This is the rear end wall of a welded steel chassis for a 280 kg field robot; 24 are needed a year. Widths are from the middle plane, heights from the ground.

- It closes the gap between two side plates, inner faces at ±195 mm. They fold inward at the top with a 5 mm inner radius; the fold's underside is at 515 mm.
- The floor, top at 308 mm, butts against it.
- A battery 180 mm high, on feet 290 mm wide, is lifted 3 mm off the floor and drawn out through this wall.
- A removable cover goes over that way out, with M5 screws at (±165, 313), (±165, 499) and (0, 504).
- A towing shelf, 208 mm wide, joins it from 236 to 245.5 mm; the tow pull is 550 N.
- Wheel motors cross its plane, axes at 195 mm height and 15 mm ahead of the wall. Their inner ends taper: 110 mm diameter at 134 mm from the middle plane, 152 mm at 138 mm, and the full 170 mm from 147 mm outward.
- Wet grass and mud.

The wall must leave a large opening and still tie two sides, a floor and a towing shelf together. It is one flat piece of 4.76 mm S235, laser-cut and welded in, so it needs no tooling at 24 a year.

The opening is 296 x 186 mm and starts level with the floor. That leaves 3 mm beside each battery foot and 3 mm above the lifted battery. Beside it stand 47 mm of plate, enough for the cover's screws, which go into M5 threads cut straight in the plate.

Below the floor the plate narrows to 224 mm, so it clears each wheel motor by about 12 mm at the closest. Three windows lighten this tongue. Between them I leave a solid band from 226 to 252 mm, where the towing shelf is welded. The top corners are cut off by about 8 mm to clear the bends of the side plates.

The model, in FreeCAD:

```python
"""Rear truss. The battery slides out through it, once the hatch is off."""

import math
import FreeCAD as App
import Part
from FreeCAD import Vector


def both(half, about=0):
    return about - half, about + half


def grid(us, vs):
    return [(u, v) for u in us for v in vs]


def mirrored(half, flip=0):
    """A whole outline from one half; flip is the coordinate that changes its sign."""
    other = [tuple(-v if k == flip else v for k, v in enumerate(p)) for p in reversed(half) if p[flip]]
    return [*half, *other]


THIN_PLATE = 4.76
CHASSIS_HALF = 195  # to the inside of the side trusses
CHASSIS_TOP = 520
FLOOR_TOP = 308
END_OUTLINE = [(112, 178, 12), (112, 262, 15), (150, 298, 10), (CHASSIS_HALF, 298), (CHASSIS_HALF, 507), (187, CHASSIS_TOP - THIN_PLATE)]
LOWER_WINDOWS = [[(14, 296), (104, 296), (88, 252), (14, 252)], [(-14, 296), (-104, 296), (-88, 252), (-14, 252)], [(-52, 226), (52, 226), (52, 194), (-52, 194)]]
HATCH_OPENING = (both(148), (FLOOR_TOP, 494))
HATCH_SCREWS = grid(both(165), (313, 499)) + [(0, 504)]
REAR = Vector(0, 1, 0)


def outline(corners, level=0, r=0):
    """A polygon in (x, z), square to y; a third number at a corner is its radius."""
    points = [Vector(c[0], level, c[1]) for c in corners]
    radii = [c[2] if len(c) > 2 else r for c in corners]
    bends = []
    for i, (p, radius) in enumerate(zip(points, radii)):
        if not radius:
            bends.append((p, p, p))
            continue
        back = (points[i - 1] - p).normalize()
        ahead = (points[(i + 1) % len(points)] - p).normalize()
        half_angle = back.getAngle(ahead) / 2
        setback = radius / math.tan(half_angle)
        inward = (back + ahead).normalize()
        middle = p + inward * (radius / math.sin(half_angle) - radius)
        bends.append((p + back * setback, middle, p + ahead * setback))

    edges = []
    for i, (start, middle, end) in enumerate(bends):
        if radii[i]:
            edges.append(Part.Arc(start, middle, end).toShape())
        edges.append(Part.LineSegment(end, bends[(i + 1) % len(bends)][0]).toShape())
    return Part.Face(Part.Wire(edges))


def pad(corners, span, r=0):
    return outline(corners, min(span), r).extrude(REAR * (max(span) - min(span)))


def block(x, y, z, r=0):
    """A block between limits, its edges along y rounded by r."""
    return pad([(x[0], z[0]), (x[1], z[0]), (x[1], z[1]), (x[0], z[1])], y, r)


def holes(d, span, at):
    return [Part.makeCylinder(d / 2, max(span) - min(span), Vector(x, min(span), z), REAR) for x, z in at]


def end_windows(windows):
    return [pad(window, (0, THIN_PLATE), 6) for window in windows]


truss = pad(mirrored(END_OUTLINE), (0, THIN_PLATE))
truss = truss.cut(end_windows(LOWER_WINDOWS))
truss = truss.cut(block(HATCH_OPENING[0], (0, THIN_PLATE), HATCH_OPENING[1], 3))
truss = truss.cut(holes(5, (0, THIN_PLATE), HATCH_SCREWS))

result = truss
Part.show(result)
```
